Fuse links are changed on site by screwing their bare copper tails to a brass contact. The brass is too thin to hold a thread that is used again and again, so it needs a separate one.

- Contact: 2.5 mm brass strip with an 8 mm hole.
- Screw: M6 x 14, from the front, through washers and tail that take up 6.7 mm; tightened to 2.5 N m.
- The thread must not spin or fall out while the screw is out.
- It may not stand proud of the front face, where the tail lies.
- Behind the strip there is a space 10 mm wide and 8.6 deep.
- Rain and sun.
- Each fuse has two such places, so 60,000 a year.

Tightening to 2.5 N m pulls the screw with about 2.1 kN (2.5 / (0.2 x 0.006)). The bush therefore goes in from behind, so that the screw draws it into the strip and never pushes it out.

Its neck is 8.1 mm for the 8 mm hole, knurled, and as long as the strip is thick: it grips against turning and ends flush in front. Behind, a 9.5 mm collar takes the pull on a ring of 21 mm², about 100 MPa on the brass, and fits the 10 mm space with 0.25 mm to spare on each side.

The whole is 8 mm long. The screw reaches 7.3 mm into it, more than one diameter of thread, and doesn't come out at the back. It is headed and pierced like a nut from C10C steel, then tapped M6 and zinc-plated.

CAD program (build123d, mm):

```python
"""Bush."""

from build123d import *

contact_t = 2.5
bush_d = 9.5
bush_neck = 8
bush_l = 8
bush_grip = 0.1


def outline(*corners):
    """A face through corners (x, y, radius) or (point, radius)."""
    with BuildSketch() as face:
        with BuildLine():
            FilletPolyline([Vector(*c[:-1]) for c in corners], radius=[c[-1] for c in corners], close=True)
        make_face()
    return face.sketch


def turned(*corners):
    with BuildPart() as part:
        with BuildSketch(Plane.XZ):
            add(outline(*corners))
        revolve(axis=Axis.Z)
    return part.part


neck = (bush_neck + bush_grip) / 2

result = turned((3, 0, 0), (neck, 0, 0), (neck, -contact_t, 0), (bush_d / 2, -contact_t, 0), (bush_d / 2, -bush_l, 0), (3, -bush_l, 0))
```
